School clubs fix controllers and sensors of any make, 0.3 kg in all, on top of a small indoor robot with M3 screws and without drilling, and this is the plate that takes them. It rests on five pillars with M3 threads at (103, ±34), (20.5, 0) and (-46, ±39.5), in mm with x toward the tail and y from the centre line; wires come up from below, and a hand may press with 100 N at (20.5, 0). The plate may be up to 200 mm long and 145 mm wide, the wheels turn 7 mm beneath it, and 10,000 are needed a year.

Boards of unknown make need many fixing places, and bare solder joints need an insulating plate. Laser-cut acrylic, 3 mm thick, gives both, and the cutter makes a dense pattern without a tool. The outline is 174 x 110 mm, with a round nose and a chamfered tail.

All accessory slots are 3.2 mm wide, so an M3 screw slides along them. They run in several directions: hooked bars, angles round a hole, slanted rows at 10 mm pitch and combs at 6 mm pitch. A board's holes can then meet slots at different angles. The pattern is mirrored about the centre line, and nearly all of it about x = 17.

Four 6 mm holes on the centre line let wires through.

The middle and tail pillars have 3.4 mm holes. The nose pillars have short slots along x, which take up errors in length. The hand presses directly over the middle pillar, so most of its load goes straight down and does not bend the plate.

The model, in CadQuery:

```python
"""Upper deck."""

import math

import cadquery as cq

SHEET = 3
NOSE_X, NOSE_CORNER_X, CHAMFER_X, TAIL_X = -66, -42, 78, 108
DECK_HALF, TAIL_HALF, CORNER_R = 55, 40, 1
SLOT_W, M3_HOLE = 3.2, 3.4  # slots and holes for M3 screws
TAIL_POST, MID_POST, NOSE_POST = (103, 34), (20.5, 0), (-46, 39.5)
PATTERN_X = 17
BAR_U, BAR_ROWS, BAR_HOOK = (3.5, 11), ((6.5, 25), (49.5, 31.5)), 2.5
SQUARE_U, SQUARE_Y, SQUARE_HALF, SQUARE_ARM = 22.5, (10, 27, 44), 5.5, 7
SLANT_U, SLANT_Y, SLANT_RUN = 37.5, range(6, 47, 10), 3.6
COMB_U, COMB_PITCH, COMB_COUNT, COMB_Y = 47.5, 6, 5, (6.5, 13.5)
DASH_Y, DASH_LEN, DOT_U = (20, 26, 32), 7, 59.5
EDGE_SLOT_Y, EDGE_SLOT_LEN = (43.5, 49.5), 10
NOSE_SLOT_X, NOSE_HOLE_X, SPARE_HOLES = (-50, -45), -62, ((-39.5, 39), (85, 40))
WIRE_HOLE_D, WIRE_HOLE_X = 6, (-52.5, -34.5, -16.5, 50.5)


def both(*points):
    """The points and their twins across the centre line."""
    return [(x, side * y) for x, y in points for side in ((1, -1) if y else (1,))]


def slots(runs):
    """Round-ended slots from centre to centre, on both sides of the centre line."""
    sketch = cq.Workplane("XY")
    for (ax, ay), (bx, by) in runs:
        length = math.hypot(bx - ax, by - ay) + SLOT_W
        angle = math.degrees(math.atan2(by - ay, bx - ax))
        for side in (1, -1):
            middle = ((ax + bx) / 2, side * (ay + by) / 2)
            sketch = sketch.pushPoints([middle]).slot2D(length, SLOT_W, side * angle)
    return sketch.extrude(SHEET)


runs, hooks, dots = [], [], []  # hooks branch off runs
for u, hook, end in ((BAR_U[0], BAR_HOOK, 0), (BAR_U[1], -BAR_HOOK, 1)):  # hooked bars
    for row in BAR_ROWS:
        runs.append(((u, row[0]), (u, row[1])))
        hooks.append(((u, row[end]), (u + hook, row[end])))
for y in SQUARE_Y:  # two angles round a hole
    dots.append((SQUARE_U, y))
    for way in (1, -1):
        u, v = SQUARE_U + way * SQUARE_HALF, y - way * SQUARE_HALF
        runs.append(((u, v), (u, v + way * SQUARE_ARM)))
        hooks.append(((u, v), (u - way * SQUARE_ARM, v)))
runs += [((SLANT_U - SLANT_RUN, y + SLANT_RUN), (SLANT_U + SLANT_RUN, y - SLANT_RUN)) for y in SLANT_Y]
comb = [COMB_U + k * COMB_PITCH for k in range(COMB_COUNT)]
runs += [((u, COMB_Y[0]), (u, COMB_Y[1])) for u in comb]
runs += [((u, y), (u + DASH_LEN, y)) for y in DASH_Y for u in (comb[0], comb[-1] - DASH_LEN)]
runs += [((COMB_U, y), (COMB_U + EDGE_SLOT_LEN, y)) for y in EDGE_SLOT_Y]
dots += [(DOT_U, y) for y in DASH_Y]
runs = [[(PATTERN_X + way * u, y) for u, y in run] for run in runs for way in (1, -1)]
hooks = [[(PATTERN_X + way * u, y) for u, y in run] for run in hooks for way in (1, -1)]
runs.append([(x, NOSE_POST[1]) for x in NOSE_SLOT_X])
middle_hook = PATTERN_X - BAR_U[0], sum(BAR_ROWS[1]) / 2
# starts inside the bar, clear of its far wall
hooks.append([(middle_hook[0] - BAR_HOOK / 2, middle_hook[1]), (middle_hook[0] - BAR_HOOK, middle_hook[1])])

# A round nose and a chamfered tail
edge = [(NOSE_CORNER_X, DECK_HALF), (CHAMFER_X, DECK_HALF), (TAIL_X, TAIL_HALF)]
deck = (
    cq.Workplane("XY")
    .polyline(edge + [(x, -y) for x, y in reversed(edge)])
    .threePointArc((NOSE_X, 0), edge[0])
    .close()
    .extrude(SHEET)
    .edges("|Z")
    .fillet(CORNER_R)
)
deck = deck.cut(slots(runs)).cut(slots(hooks))
deck = (
    deck.pushPoints(
        both(*[(PATTERN_X + way * u, y) for u, y in dots for way in (1, -1)], *SPARE_HOLES, (NOSE_HOLE_X, 0))
    )
    .circle(SLOT_W / 2)
    .cutBlind(SHEET)
    .pushPoints(both(TAIL_POST, MID_POST))
    .circle(M3_HOLE / 2)
    .cutBlind(SHEET)
    .pushPoints([(x, 0) for x in WIRE_HOLE_X])
    .circle(WIRE_HOLE_D / 2)
    .cutBlind(SHEET)
)

result = deck
```
